The back of our oud is a half-round bowl made of 17 equal staves, and you are designing the stave. Measure from the tail, on the bowl's axis. The finished outline runs square to the axis out to 65 mm radius, then through arcs of 105 mm (65 degrees), 235 mm (25 degrees) and 430 mm (47 degrees). It ends straight, at 29 mm radius, 490 mm from the tail, where the neck bears on it.

Neighbouring staves meet on planes through the axis, 10.59 degrees apart. At the tail a block offers a ledge from 35 to 50 mm radius; at the neck a block fills the last 45 mm. Both are cut to suit your inside face. The outside must end up smoothly round. String tension puts 23 N of lengthwise compression into each stave on average. The bowl should be light, but at least 2 mm thick everywhere. We need 2,550 a year.

Since all staves share one outline, one bending form and one edge jig serve all 2,550. I use mahogany strip 3 mm thick, bent hot. The tightest arc, 105 mm, is 35 times the thickness.

The strip stays flat across its inside. Only the outside is scraped round after gluing, and that costs most at the seams: 182 × (1 − cos 5.3°) = 0.8 mm, which leaves 2.2 mm. The stave is 33.7 mm wide at the belly.

At the tail the tip stops at 36 mm radius. It is still 6.7 mm wide there, not a feather edge, and has 1 mm of play before the ledge's inner end. At the neck the strip is bent 8 mm too long and trimmed flush at 490 mm, so that the neck bears on all staves alike. There the section is about 5.3 × 2.9 mm, and 23 N gives 1.5 MPa.

The model, in CadQuery:

```python
"""Rib. It lies on one seam. The back is as the glued bowl is faired; the inside stays as the strip was bent."""

import math

import cadquery as cq

BODY_L, HEEL_R = 490, 29
BOWL_ARCS = ((105, 65), (235, 25), (430, 47))  # radius and angle, from the tail on
RIBS, RIB_T = 17, 3
RIB_ANGLE = 180 / RIBS
RIB_START, RIB_LAP = 36, 8  # the tips stop short of the axis at the tail, and are bent so much too long at the neck


def chain(start, steps, inset=0):
    """Points of tangent lines (length, 0) and arcs (radius, angle), set off to their left by inset.

    A line adds its end, an arc its middle and its end.
    """
    x, y = start
    heading = 0
    points = [(x, y + inset)]
    for size, angle in steps:
        h = math.radians(heading)
        if angle:
            cx, cy = x - size * math.sin(h), y + size * math.cos(h)
            for turn in (angle / 2, angle):
                h = math.radians(heading + turn)
                points.append((cx + (size - inset) * math.sin(h), cy - (size - inset) * math.cos(h)))
            x, y = cx + size * math.sin(h), cy - size * math.cos(h)
            heading += angle
        else:
            x, y = x + size * math.cos(h), y + size * math.sin(h)
            points.append((x - inset * math.sin(h), y + inset * math.cos(h)))
    return points


BELLY = chain((0, 0), BOWL_ARCS)
BELLY_END = math.radians(sum(angle for _, angle in BOWL_ARCS))
SHOULDER = (BODY_L - BELLY[-1][1]) / math.sin(BELLY_END)
TAIL_FLAT = HEEL_R - BELLY[-1][0] - SHOULDER * math.cos(BELLY_END)


def bowl_line(inset=0, start=0, lap=0):
    return chain((start, 0), ((TAIL_FLAT - start, 0), *BOWL_ARCS, (SHOULDER + lap, 0)), inset)


def draw(sketch, points):
    """Draw a bowl line, from either end: a line, the arcs, a line."""
    sketch = sketch.lineTo(*points[1])
    for middle, end in zip(points[2:-1:2], points[3:-1:2]):
        sketch = sketch.threePointArc(middle, end)
    return sketch.lineTo(*points[-1])


# the sector of the bowl between two seams
sector = (
    draw(cq.Workplane("XY").moveTo(0, 0), bowl_line())
    .lineTo(0, BODY_L)
    .close()
    .revolve(RIB_ANGLE, (0, 0, 0), (0, -1, 0))
)

# the bent strip, square to the middle of the sector
outside = bowl_line(-1, RIB_START, RIB_LAP)
inside = bowl_line(RIB_T, RIB_START, RIB_LAP)
strip = draw(cq.Workplane("XY").moveTo(*outside[0]), outside).lineTo(*inside[-1])
strip = (
    draw(strip, inside[::-1])
    .close()
    .extrude(HEEL_R, both=True)
    .rotate((0, 0, 0), (0, 1, 0), -RIB_ANGLE / 2)
)

result = sector.intersect(strip)
```
